A small watertight room in a boat's hull needs a removable lid, and the motor driver for that side's propulsion hangs from it.

The lid lies on a flat ring, 380 x 380 outside, 24 wide and 10 high, with corners of radius 12. The ring has twelve M6 threads on a square of 356, evenly spaced, four to a side with the corners shared. Inside the ring lies a sponge gasket, 15 high when free.

The driver is 110 x 180 x 50 and weighs 1.3 kg. Four M5 threads in its top lie at ±45 and ±75 from the lid's middle. It sheds up to 60 W at full thrust, and the room below has no ventilation.

Lid and driver come out sideways through a window 440 long and 460 high. The place is wet, in fresh water. Forty a year.

The lid has two jobs: squeeze the gasket evenly and get rid of 60 W. A plate of aluminium does both, so it is 6 mm 5052-H32, laser cut and painted. Plastic would seal too, but would keep the heat in the room.

It matches the ring at 380 x 380 mm with 12 mm corners, and passes the 440 mm window lying flat. Twelve 6.6 mm holes take the M6 screws at a pitch of 119 mm. The plate lands hard on the ring, so the gasket is always squeezed from 15 to 10 mm, however tight the screws are.

Four 5.5 mm holes at ±45 and ±75 mm hold the driver flat against the underside. They pierce the lid inside the seal, so their screws need sealing washers.

With 10 W/m²K to the air above, 60 W / (0.144 m² x 10) gives a rise of about 42 K. That is acceptable for bursts of full thrust, and should be measured on a hot day.

CAD program (build123d, mm):

```python
"""Pod cover. The motor driver hangs under it and sheds its heat through it."""

from build123d import *

BRACKET = 6
CLEAR = {3: 3.4, 4: 4.5, 5: 5.5, 6: 6.6, 8: 9, 10: 11, 12: 13}
RING_W = 24
POD_COVER = dict(x=0, y=850, width=380, length=380, gaps=(3, 3))  # x runs outboard from the hull's middle
DRIVER_SCREWS = [(x, y) for x in (45, -45) for y in (75, -75)]


def holes(d, points):
    """Round holes in the sketch being drawn."""
    with Locations(*points):
        Circle(d / 2, mode=Mode.SUBTRACT)


def panel(length, width, radius, thickness, *patterns):
    """A rectangular plate with round corners about its middle."""
    with BuildPart() as part:
        with BuildSketch():
            RectangleRounded(length, width, radius)
            for d, at in patterns:
                holes(d, at)
        extrude(amount=thickness)
    return part.part


def cover_screws(cover):
    (x, y), (across_gaps, along_gaps) = ((cover[size] - RING_W) / 2 for size in ("width", "length")), cover["gaps"]
    sides = [(s * x, y * (2 * k / along_gaps - 1)) for s in (1, -1) for k in range(along_gaps + 1)]
    return sides + [(x * (2 * k / across_gaps - 1), e * y) for e in (1, -1) for k in range(1, across_gaps)]


def cover_plate(cover, *patterns):
    return panel(cover["width"], cover["length"], RING_W / 2, BRACKET, (CLEAR[6], cover_screws(cover)), *patterns)


result = cover_plate(POD_COVER, (CLEAR[5], DRIVER_SCREWS))
```
